Three 2.3 mm motor leads pass from a metal frame into a hollow connector pedestal, and this part must protect them at the hole and seal the joint against water. With the pedestal's centre as datum and x towards the shaft end, the hole is 14 mm across at x = −4.5 mm through about 8 mm of wall; the pedestal is 38 mm square outside and about 30 mm inside, and 5.4 mm metal pads on a 26.97 mm square hold it 0.8 mm off the frame. A bare earth lug, 8 mm wide with a 4.2 mm barrel that ends 14 mm from its screw's centre, must touch the frame at x = 10, y = 5.5 mm and points to −110°; the metal reaches about 95 °C, and 10,000 motors are built a year.

One nitrile rubber moulding does both jobs: a sleeve lines the hole, and its flange is the gasket. The flange is 36.5 mm square and 1 mm thick. The pads pass through 5.6 mm holes and stop the squeeze at (1 − 0.8)/1 = 20%.

The sleeve is 13.8 mm across at the flange and narrows to 12.8 mm at its end, so it enters the hole easily. It reaches 8.5 mm down: 0.5 mm past the wall's inner edge in front and behind, and level with it at the sides, where the frame's round bore leaves 8.5 mm of wall. That is too short: the leads come round the bore from one side, and can chafe on the bare metal edge there as they are drawn through. The sleeve must be made 9 mm long; it then stands 0.5 mm past the edge at the sides too, and still clears the wiring board inside the frame by 0.25 mm. The sleeve's own wall is 1.1 mm, thinned to 0.4 mm at its end, and leaves an 11.4 mm bore, roomy enough to draw the three leads back and forth during soldering.

A window follows the earth lug's outline, so the lug lies on bare metal while the rubber under the pedestal's wall stays unbroken. The mould parts under the flange, and the sleeve tapers away from it.

The model, in CadQuery:

```python
"""Lead bush."""

import cadquery as cq

LEAD_HOLE, LEAD_Z = 14, -142  # the frame's hole: its width, and its place along the shaft
GASKET_T = 1
GASKET_PLAY = 0.2
POWER_SHELL = (34.9, 26.97, 28.58, 24.4, 25.4)  # MS3102A18, 1 1/8-18 UNEF
POWER_Z = -137.5
PAD_D = 5.4  # the pedestal's bare pads round its screws pass through the flange: they stop the squeeze, and earth the pedestal
EARTH_AT, EARTH_TURN = (10, 5.5), -110  # on the frame's land, inside the pedestal
PEDESTAL_GASKET = (36.5, 28)
LUG_L = 14

BUSH_L, BUSH_D, BUSH_WALL, BUSH_AT = 8.5, LEAD_HOLE - 0.2, 1.2, (LEAD_Z - POWER_Z, 0)
LUG_WINDOW = [(-4.5, -4.5), (5.5, -4.5), (8, -2.7), (LUG_L + 1, -2.7)]  # half of it


def filled(profile):
    """A profile closed along the axis."""
    return [(0, profile[0][1]), *profile, (0, profile[-1][1])]


def round_body(profile):
    points = [(d / 2, z) for d, z in filled(profile)]
    return (
        cq.Workplane("XZ", origin=(*BUSH_AT, 0))
        .polyline(points)
        .close()
        .revolve(360, (0, 0, 0), (0, 1, 0))
    )


def mirrored(points):
    return [(x, -y) for x, y in reversed(points)]


flange = (
    cq.Workplane("XY")
    .box(PEDESTAL_GASKET[0], PEDESTAL_GASKET[0], GASKET_T, centered=(True, True, False))
    .edges("|Z")
    .fillet(3)
    .faces(">Z")
    .workplane()
    .rarray(POWER_SHELL[1], POWER_SHELL[1], 2, 2)
    .hole(PAD_D + GASKET_PLAY)
)

lug_window = (
    cq.Workplane("XY")
    .polyline(LUG_WINDOW + mirrored(LUG_WINDOW))
    .close()
    .extrude(GASKET_T)
    .edges("|Z")
    .edges("not <X")
    .fillet(1)
    .edges("|Z")
    .edges("<X")
    .fillet(4)
    .rotate((0, 0, 0), (0, 0, 1), EARTH_TURN)
    .translate((*EARTH_AT, 0))
)

bore = BUSH_D - 2 * BUSH_WALL
result = (
    flange
    .union(round_body([(BUSH_D - 1, -BUSH_L), (BUSH_D - 0.2, 1 - BUSH_L), (BUSH_D, 0), (BUSH_D, GASKET_T)]))
    .cut(round_body([(bore + 0.6, -BUSH_L), (bore, 0.4 - BUSH_L), (bore + 0.2, 0), (bore + 1, GASKET_T)]))
    .cut(lug_window)
)
```
